One shaft per wheel, three a year, ties a steered fork to its bearings and turns the encoder above. Measured from the lower face of the lower bearing, two 20 mm bore bearings and a spacer reach 33 mm up, followed by a 6 mm thick M20×1 lock nut and, from 40 mm, a coupling hub with a 6 mm bore, 6 mm deep; below, a pulley with a 20 mm bore fills 7 to 33 mm down, with an M5 set screw 12 mm down, and under it lies the fork's crown with a 20 mm recess 4 mm deep and an M8 clamping screw. The wheel pushes 440 N upward and 310 N sideways at the floor, 144 mm below the datum, but steering torque passes from pulley to crown directly.

Bending rules. At the middle of the lower bearing it reaches 310 N × 150 mm = 46.5 N m, or 59 MPa in a 20 mm section, which 42CrMo4 carries easily.

A 26 mm collar, 7 mm long, separates bearings and pulley. The nut clamps the inner rings down on it and the M8 screw pulls the pulley up against it. The foot stands 3.5 mm out of the pulley and centres the crown; the recess is 0.5 mm deeper, so the screw's force goes through the pulley.

The bearing seat is ground to 20.011 mm for a light press fit. A thread relief starts 1 mm below the nut, so the nut meets the ring before it runs out of thread.

Flats for the pulley's and the coupling's set screws lie on the same side, which ties the encoder's angle to the fork's. The shaft is turned from both ends, and the flats are milled.

The part in CadQuery (millimetres):

```python
"""Steering shaft.

z = 0 is its lower end, 36.5 mm below the lower face of the lower bearing, and z points up.
The levels of bearings, nut, coupling and pulley are given above the floor.
"""

import math
import cadquery as cq

LEAD_IN = 0.5
FIT = 0.04  # clearance of a loose spigot; this shaft's foot and stub take half of it off their diameters
PITCH = {2.5: 0.45, 3: 0.5, 4: 0.7, 5: 0.8, 6: 1, 8: 1.25, 20: 1}  # ISO threads; M20 is fine
DRILL_POINT = 118
RELIEF = 2.15  # width of thread reliefs
STEER_BEARING = (20, 42, 12)  # 7004, a matched pair, back to back
STEER_SEAT_D = STEER_BEARING[0] + 0.011  # the upper limit of ISO 286 k5
STEER_BEARING_Z, SPACER_L = 144, 9  # both spacers are ground to one length, which keeps the pair's own preload
UPPER_BEARING_Z = STEER_BEARING_Z + STEER_BEARING[2] + SPACER_L
NUT_Z = UPPER_BEARING_Z + STEER_BEARING[2]
COLLAR_D = 26
NUT_H = 6
STUB_D, STUB_L, COUPLING_FLAT, COUPLING_FLAT_L = 6, 5.5, 0.5, 5  # stub and encoder shaft have flats for the coupling's set screws
COUPLING_Z = NUT_Z + NUT_H + 1
SHAFT_PILOT, SHAFT_THREAD, SHAFT_FLAT, SHAFT_FLAT_L = 3.5, 20, 1, 8
PULLEY_Z = 111
PULLEY_H = 26
PULLEY_SCREW_Z = 21
SHAFT_Z = PULLEY_Z - SHAFT_PILOT


def chamfered(profile):
    """(radius, z) corners of a turned section given as (diameter, z) or (diameter, z, chamfer)."""
    corners, out = [cq.Vector(p[0] / 2, p[1]) for p in profile], []
    for k, (p, here) in enumerate(zip(profile, corners)):
        near = (corners[k - 1], corners[(k + 1) % len(corners)])
        out += [here + (other - here).normalized() * p[2] for other in near] if len(p) > 2 else [here]
    return [(v.x, v.y) for v in out]


def turned(profile):
    return cq.Workplane("XZ").polyline(chamfered(profile)).close().revolve(360, (0, 0, 0), (0, 1, 0))


def tap_drill(d):
    return 6.8 if d == 8 else round(d - PITCH[d], 2)


def drill_depth(d, thread):
    """Full-diameter depth of the tap drill under a blind thread."""
    return math.ceil(thread + 2 * PITCH[d])


def drill_point(d):
    return d / 2 / math.tan(math.radians(DRILL_POINT / 2))


def tapped(d, thread):
    """A blind tapped hole, from z = 0 upward."""
    core, deep = tap_drill(d), drill_depth(d, thread)
    return turned([(0, 0), (d, 0), (d, thread), (core, thread), (core, deep), (0, deep + drill_point(core))])


SHAFT_COLLAR = (PULLEY_Z + PULLEY_H - SHAFT_Z, STEER_BEARING_Z - SHAFT_Z)
SHAFT_RELIEF, SHAFT_RELIEF_D = NUT_Z - 1 - SHAFT_Z, 18.4
SHAFT_STUB = COUPLING_Z - SHAFT_Z
SHAFT_L = SHAFT_STUB + STUB_L
SHAFT_FLAT_AT = PULLEY_Z + PULLEY_SCREW_Z - SHAFT_Z
SHAFT = [(0, 0), (STEER_BEARING[0] - FIT / 2, 0, LEAD_IN), (STEER_BEARING[0] - FIT / 2, SHAFT_COLLAR[0]), (COLLAR_D, SHAFT_COLLAR[0], 0.3), (COLLAR_D, SHAFT_COLLAR[1], 0.3),
         (STEER_SEAT_D, SHAFT_COLLAR[1]), (STEER_SEAT_D, SHAFT_RELIEF), (SHAFT_RELIEF_D, SHAFT_RELIEF), (SHAFT_RELIEF_D, SHAFT_RELIEF + RELIEF),
         (STEER_BEARING[0], SHAFT_RELIEF + RELIEF), (STEER_BEARING[0], SHAFT_STUB, 0.7), (STUB_D - FIT / 2, SHAFT_STUB), (STUB_D - FIT / 2, SHAFT_L, LEAD_IN), (0, SHAFT_L)]


def coupling_flat(d, end):
    """What the flat for a set screw takes off the +x side of a shaft's end."""
    return cq.Workplane("XY", origin=(d / 2 - COUPLING_FLAT, 0, end)).box(d, d, 2 * COUPLING_FLAT_L, centered=(False, True, True))


pulley_flat = (
    cq.Workplane("XY", origin=(STEER_BEARING[0] / 2 - SHAFT_FLAT, 0, SHAFT_FLAT_AT))
    .box(COLLAR_D, COLLAR_D, SHAFT_FLAT_L, centered=(False, True, True))
)

result = (
    turned(SHAFT)
    .cut(pulley_flat)
    .cut(coupling_flat(STUB_D, SHAFT_L))
    .cut(tapped(8, SHAFT_THREAD))
)
```
